A depth camera looks out through a sloping window in a robot's front and needs a bracket from the column behind it. Datum is the midpoint between two M4 threads, 30 mm apart and level, in the column's upright front face. The centre of the camera's back lies 79 mm forward of that point and 34.5 mm below it, and the camera faces forward and 38 degrees upward. It is 76 wide, 18 high and 20 deep, weighs 45 g, and has two M3 threads in its back, 30 apart and level. Its aim must hold while the robot rolls over small sills indoors. We need 1,000 a year.

The load is only 0.45 N; what matters is the angle. One strip of 2 mm 5052 aluminium with two bends sets it, and at this volume a laser and a press brake do that without a dedicated tool.

From the column the strip starts with an upright tab, turns 90 degrees into a level arm, and then bends down 52 degrees, which faces the camera 38 degrees upward. At 46 mm wide it covers both screw pairs with about 8 mm beyond each hole's centre. The sag under the camera's weight is below 0.1 mm.

The sloping end reaches 11 mm below the camera's centre, just past its 9 mm half height, so the back is supported over its full height. Holes are clearance size, 3.4 mm for the camera and 4.5 mm for the column, so the camera can be levelled by about a degree before tightening. Its upward angle can't be trimmed there: the two bends alone set it, and at a press brake's usual ±1 degree each it can be 2 degrees out. So that angle is measured once on each robot and entered in its software. The camera is screwed on first and the pair goes in from the front.

The part in build123d (millimetres):

```python
"""Camera bracket, as it stands in the robot: forward is -X, up is +Z, and the brief's datum lies at (3, 0, 304)."""

import math
from build123d import *

X = Vector(1, 0, 0)
Y = Vector(0, 1, 0)
SIDES = (-1, 1)
CLEAR = {2: 2.4, 3: 3.4, 4: 4.5, 5: 5.5, 6: 6.6}  # ISO 273, medium
FACET_X = 60
FACET_KNEE = 330
FACET_TOE = (108, 269)
WINDOW_Z = 285
WINDOW_LEAN = math.degrees(math.atan2(FACET_TOE[0] - FACET_X, FACET_KNEE - FACET_TOE[1]))
WINDOW_PLANE = Plane((-FACET_X - (FACET_KNEE - WINDOW_Z) * math.tan(math.radians(WINDOW_LEAN)), 0, WINDOW_Z), -Y, (-X).rotate(Axis.Y, WINDOW_LEAN))
SPINE_X = 3
CAMERA_BACK = 25
CAMERA_SCREW_Y = 15
CAMERA_BRACKET_W = 46
CAMERA_BRACKET_T = 2
CAMERA_BRACKET_Z = 304
CAMERA_SLOPE = [WINDOW_PLANE.from_local_coords((0, v, -CAMERA_BACK - CAMERA_BRACKET_T / 2)) for v in (-11, 20)]
CAMERA_FOLD = [(p.X, p.Z) for p in CAMERA_SLOPE] + [(SPINE_X - CAMERA_BRACKET_T / 2, z) for z in (CAMERA_SLOPE[1].Z, CAMERA_BRACKET_Z + 9)], CAMERA_BRACKET_T, [2] * 2


def fold_section(line, t, radii):
    """The section of a bent sheet, in the XZ plane."""
    points = [Vector(p) for p in line]
    ways = [(b - a).normalized() for a, b in zip(points, points[1:])]
    normals = [w.rotate(Axis.Z, 90) for w in ways]
    mitres = [normals[0], *((a + b) / (1 + a.dot(b)) for a, b in zip(normals, normals[1:])), normals[-1]]
    with BuildSketch() as s:
        right, left = ([p + m * side * t / 2 for p, m in zip(points, mitres)] for side in SIDES)
        Polygon(*right, *left[::-1], align=None)
        for k, r in enumerate(radii, 1):
            inner, outer = (left, right) if ways[k - 1].cross(ways[k]).Z > 0 else (right, left)
            fillet(s.vertices().sort_by_distance(inner[k])[0], r)
            fillet(s.vertices().sort_by_distance(outer[k])[0], r + t)
    return Plane.XZ * s.sketch


def holes(*patterns):
    """A sketch of round holes: (diameter, places), ..."""
    with BuildSketch() as s:
        for d, places in patterns:
            with Locations(places):
                Circle(d / 2)
    return s.sketch


with BuildPart() as p:
    extrude(fold_section(*CAMERA_FOLD), amount=CAMERA_BRACKET_W / 2, both=True)
    extrude(WINDOW_PLANE.offset(-CAMERA_BACK) * holes((CLEAR[3], [(s * CAMERA_SCREW_Y, 0) for s in SIDES])), amount=3, both=True, mode=Mode.SUBTRACT)
    extrude(Plane.YZ * holes((CLEAR[4], [(s * CAMERA_SCREW_Y, CAMERA_BRACKET_Z) for s in SIDES])), amount=SPINE_X, mode=Mode.SUBTRACT)

result = p.part
```
